In the cargo release of a drone, a servo turns a small horn that spreads two hooks. The servo needs a mount over the hooks.

Datum: the servo's output axis, with y up.

- Servo: standard case of 40 x 20 mm, its centre at x = 10, y = 0. It passes through the mount, and its 2.5 mm tabs lie on the outside. Tab holes for M3 x 6 screws are at x = -14 and 34, y = ±5.
- Support: the hooks' two axles at x = ±16, y = 18, with flat ends of 12 mm diameter and M4 studs that stand out by 8 mm or more.
- Torque: 4.5 N m when the servo stalls.
- A hatch begins 37 mm above the axis.
- The front one of the drone's two servos has a cover over it, held by six rivets, 2.5 mm from the servo's back.
- The servo must be replaceable without disturbing the hooks' wall.
- Outdoors. Two per drone, 160 a year.

Everything it meets is flat and parallel, so a laser-cut plate is enough. The stall torque gives 4.5 / 0.032 = 141 N at each stud, little for 3 mm of 6061, and 3 mm also holds six turns of an M3 thread. So the servo's screws go straight into the plate, without nuts behind it where the hooks move.

The window is 40.5 x 20.5 mm, a quarter of a millimetre clear on each side of the case. That leaves 2.25 mm of metal between the window and the threaded holes, and 5.5 mm up to the stud holes. Those are 4.5 mm for M4, and the plate clamps flat on the axles' ends.

The outline is 66 mm wide and 42 mm high, with one upper corner cut away beyond the studs, where nothing is fixed. At the rear, two nuts free the plate with its servo, and the axles stay on their studs. At the front the cover must come off first, and its six rivets be drilled out and renewed: the plate has to move out by 8 mm or more to leave the studs, and the servo has only 2.5 mm behind it. The hooks' wall stays as it is in both places.

The model, in FreeCAD:

```python
"""Servo plate."""

import FreeCAD as App
import Part
from FreeCAD import Vector

CLEAR = {3: 3.4, 4: 4.5, 5: 5.5, 6: 6.6}
CATCH_X = 16
HOOK_Y = 18
SERVO_PLATE_T = 3
STUDS = [(x, HOOK_Y) for x in (CATCH_X, -CATCH_X)]
SERVO_SCREWS = [(10 + x, y) for x in (24, -24) for y in (5, -5)]  # standard servo: case 40 x 20, holes 48 x 10

points = [(-24, -16), (42, -16), (42, 16), (24, HOOK_Y + 8), (-24, HOOK_Y + 8)]
outline = Part.makePolygon([Vector(x, y, 0) for x, y in points + points[:1]])
plate = Part.Face(outline).extrude(Vector(0, 0, SERVO_PLATE_T))
plate = plate.makeFillet(4, [e for e in plate.Edges if e.BoundBox.ZLength > SERVO_PLATE_T / 2])

cuts = [Part.makeBox(40.5, 20.5, 10, Vector(10 - 40.5 / 2, -20.5 / 2, -5))]
for d, spots in ((CLEAR[4], STUDS), (3, SERVO_SCREWS)):
    for x, y in spots:
        cuts.append(Part.makeCylinder(d / 2, SERVO_PLATE_T + 2, Vector(x, y, -1)))

result = plate.cut(cuts)
Part.show(result)
```
